Underneath a waffle stick maker, the mains terminals lie in a pocket that opens towards the table, 5 mm away. This part closes it, and 100,000 are needed a year. From the middle of the opening's front edge, in the plane of the rim, the opening is 52 mm wide and 59 mm long, with a rim 1.8 mm wide. Two bosses for 2.9 mm screws, with heads 5.5 x 2.4 mm, stand 29.5 mm back at ±20 mm, their faces 2.6 mm inside the rim. A loose porcelain terminal block, 28 x 16 mm, is centred 18.5 mm back with its face 3 mm inside; its wire screws are on the centreline and at ±10 mm. In the rear wall, a 10 mm wide notch takes the cord's round grommet, which starts 3 mm inside the rim. Fingers must not get in, and the block has to stay on its pegs.

A flat plate 2 mm thick covers the opening and ends flush with the outside of its rim. That leaves 3 mm to the table. It shuts in mains terminals, so I use flame-retardant PBT with 30% glass.

Screw heads on the outside would take up most of that 3 mm. I sink them 2.6 mm into cups that reach down to the boss faces, which puts the 2.4 mm heads just below the surface.

The block would otherwise be free to lift off its pegs. Two ribs, 3 mm high and 14 mm long, reach its face at ±5 mm, between the wire screws, so they bear on porcelain and not on live metal.

At the rear, a tongue 9.8 mm wide and 3 mm high fills the notch up to the grommet. It closes the last gap for a finger and holds the grommet in.

All these features stand on the inner side, so the mould parts at that face without slides.

CAD program (OpenSCAD, mm):

```openscad
/*
Terminal cover, as it sits under the waffle maker: z points up into the pocket and y to the rear.

The middle of the opening's front edge, in the plane of the rim, is at (0, 32.5, -50).
*/

$fn = 96;

WALL = 2;
DRAFT = 2;
SINK = 2.6;
// cord pocket
BOX_X = 26;
BOX_Y = [32.5, 91.5];
BOX_ROOF = -34;
BOX_Z = -50;
BOX_SCREWS = [[-20, 62], [20, 62]];
CORD_Z = -42;
GROMMET = 10;
BLOCK_Y = 51;
POLE = 10;

FACE = BOX_Z - WALL;  // outer face of the cover

eps = 0.01;

// Round peg that narrows upwards from diameter d at z = 0, with its root eps below
module peg(d, h, taper) {
    translate([0, 0, -eps])
        cylinder(h = h + eps, r1 = d / 2 + eps * tan(taper), r2 = d / 2 - h * tan(taper));
}

// Rectangular block that narrows upwards from size at z = 0, with its root eps below
module block(size, h, taper) {
    root = [for (s = size) s + 2 * eps * tan(taper)];
    top = [for (s = size) s - 2 * h * tan(taper)];
    translate([0, 0, -eps])
        linear_extrude(height = h + eps, scale = [top[0] / root[0], top[1] / root[1]])
            square(root, center = true);
}

module cover() {
    r = 4.3;
    x = BOX_X + 1.8 - r;
    hull()
        for (cx = [-x, x], cy = [BOX_Y[0] - 1.8 + r, BOX_Y[1] + 1.8 - r])
            translate([cx, cy, FACE])
                cylinder(h = WALL, r1 = r - WALL * tan(DRAFT), r2 = r);
}

// Cups that sink screw heads under the cover's face
module cups() {
    for (p = BOX_SCREWS)
        translate([p[0], p[1], FACE + 1])
            peg(10, WALL + SINK - 1, 2);
}

// closes the grommet's notch
module tongue() {
    translate([0, BOX_Y[1] + 0.85, BOX_Z])
        block([GROMMET - 0.2, 1.5], CORD_Z - GROMMET / 2 - BOX_Z, 1);
}

// keep the block on its pegs
module ribs() {
    for (x = [-POLE / 2, POLE / 2])
        translate([x, BLOCK_Y, BOX_Z])
            block([1.4, 14], BOX_ROOF - 13 - BOX_Z, 1);
}

// Hollows for the screw heads and shanks
module heads() {
    for (p = BOX_SCREWS)
        translate([p[0], p[1], FACE])
            peg(6.8, SINK, 3);
}

module shanks() {
    for (p = BOX_SCREWS)
        translate([p[0], p[1], FACE])
            peg(3.3, 5, 0.5);
}

difference() {
    union() {
        cover();
        cups();
        tongue();
        ribs();
    }
    heads();
    shanks();
}
```
